Please design the threaded anchor for a clamp at the end of a slide rule. An M3 × 0.5 screw pulls on it with 500 N at 0.3 Nm, and it must not turn or pull through.

Heights are from the outer face of the back brace, going inward:
- 0 to 1.2 mm: back brace, aluminium, hole 4.1 mm. The anchor stays in this one for good.
- 1.2 to 3.7 mm: a fixed bar with a 4.6 mm hole. With the screw loose, the bar must shift 0.3 mm each way.
- 3.7 to 4.9 mm: front brace, hole 4.1 mm, which the anchor must locate.
- 4.9 mm: underside of the screw's head. The screw reaches 5 mm below it.

The clamp force must go into the stack and not into the anchor's end. Outside the back brace there is 2.1 mm of room. Sweaty hands touch it. Two go in each rule, 100,000 a year.

A flanged, tapped sleeve in aluminium 6061-T6, turned, knurled, tapped and parted from bar in one chucking.

The barrel is 4.0 mm, the largest that still lets the bar shift 0.3 mm each way. Around an M3 thread that leaves a 0.5 mm wall, or 5.5 mm² of metal, so 500 N puts 91 MPa on it, a third of yield.

For the first 1.2 mm the diameter is 4.18 mm and knurled. It presses into the 4.1 mm hole and resists the screw's torque. A flange 5.6 mm across and 1 mm thick takes the pull on the brace's outer face; its outer edge is chamfered for the hand.

The barrel ends at 4.1 mm. It reaches 0.4 mm into the front brace, enough to locate it, and stays 0.8 mm short of the screw's head, so the head always clamps the stack. The thread runs right through and engages the screw for 4.2 mm.

CAD program (FreeCAD, mm):

```python
"""Post. Flanged insert, tapped through; its seat is tight in the back brace."""

import FreeCAD as App
import Part
from FreeCAD import Vector

BRACE_T = 1.2
SCREW_HEAD_D = 5.6
SCREW_D = 3
POST_SEAT_D = 4.18
POST_D = 4
POST_L = 4.1
POST_HEAD_H = 1

head = Part.makeCylinder(SCREW_HEAD_D / 2, POST_HEAD_H, Vector(0, 0, -POST_HEAD_H))
bottom_edges = [e for e in head.Edges if e.BoundBox.ZMax < -POST_HEAD_H / 2]
head = head.makeChamfer(POST_HEAD_H / 3, bottom_edges)

seat = Part.makeCylinder(POST_SEAT_D / 2, BRACE_T)
post = Part.makeCylinder(POST_D / 2, POST_L - BRACE_T, Vector(0, 0, BRACE_T))
hole = Part.makeCylinder(SCREW_D / 2, POST_HEAD_H + POST_L, Vector(0, 0, -POST_HEAD_H))

result = head.multiFuse([seat, post]).cut(hole).removeSplitter()
Part.show(result)
```
